On a stone-carving machine, each of two belt drives sits under a bent hood whose two ends need closing against splash and fingers, which makes 240 pieces a year. Measured outward from the drive plate's face and up from the hood's underside, the hood is 1.5 mm sheet with its outer side at 192 mm, its top at 280 mm, a 45 mm outside radius between them, and a lip at 72 mm that hangs down to 263 mm. A steel shoe lies above the drive, with its underside at 257 mm and its outer edge at 70 mm; the hood shifts up or down by 1.5 mm when the belt is tightened, and must touch neither shoe nor plate. A strip welded between the two ends, 147 mm up, carries the loose hood, about 35 N.

This is a closing plate under a light load, so it is a flat laser-cut blank in the hood's own 1.5 mm DC01, welded in and powder coated with it.

On three sides the outline follows the hood's inner faces: 1.5 mm up from the underside, 190.5 mm out and 278.5 mm high, with a 43.5 mm radius at the shoulder. The hood therefore locates the wall for welding.

The other edges face parts that the hood must not touch. The wall starts 2 mm from the drive plate. Under the shoe it stops at 255 mm, also 2 mm short, so 0.5 mm is left when the hood is at its highest. Beyond 72 mm it steps up past the shoe's edge and meets the lip. One flat shape fits both ends.

CAD program (FreeCAD, mm):

```python
"""Hood wall, laid flat: x runs outward from the drive plate's face, y up from the hood's underside."""

import FreeCAD as App
import Part
from FreeCAD import Vector

BLOCK_H = 30
SHEET = 1.5
SHEET_R = 2
BODY_W = 900
SIDE = BODY_W / 2
POST = 90
LEDGE_W = 35
LEDGE_TOP = 577
RACK_W = 15
RACK_GAP = 3
DRIVE_PLATE_T = 12
COLUMN_X = 540
DRIVE_X = SIDE + LEDGE_W + RACK_W + RACK_GAP + DRIVE_PLATE_T
SHOE_Z = LEDGE_TOP + BLOCK_H
HOOD_Z = 350
HOOD_TOP = 630
HOOD_OUT = 707
HOOD_R = 45
HOOD_PLAY = 2  # to the shoe and to the drive plate; the hood shifts up or down when the belt is tightened
HOOD_LIP = 17

HOOD_IN, HOOD_W, HOOD_H = COLUMN_X + POST / 2 + HOOD_PLAY - DRIVE_X, HOOD_OUT - DRIVE_X, HOOD_TOP - HOOD_Z
UNDER_SHOE = [(x, SHOE_Z - HOOD_PLAY - HOOD_Z) for x in (HOOD_IN, HOOD_PLAY)]

# The corners that lie in the bends of the hood's sheet, each with its inner radius
BENDS = [
    (HOOD_W - SHEET, SHEET, SHEET_R),
    (HOOD_W - SHEET, HOOD_H - SHEET, HOOD_R - SHEET),
    (HOOD_IN + SHEET, HOOD_H - SHEET, SHEET_R),
]

corners = [
    (HOOD_PLAY, SHEET),
    *[(x, y) for x, y, radius in BENDS],
    (HOOD_IN + SHEET, HOOD_H - HOOD_LIP),
    (HOOD_IN, HOOD_H - HOOD_LIP),
    *UNDER_SHOE,
]
points = [Vector(x, y, 0) for x, y in corners]
wall = Part.Face(Part.makePolygon(points + points[:1])).extrude(Vector(0, 0, SHEET))

for x, y, radius in BENDS:
    middle = Vector(x, y, SHEET / 2)
    wall = wall.makeFillet(radius, [e for e in wall.Edges if e.CenterOfMass.distanceToPoint(middle) < 0.01])

result = wall
Part.show(result)
```
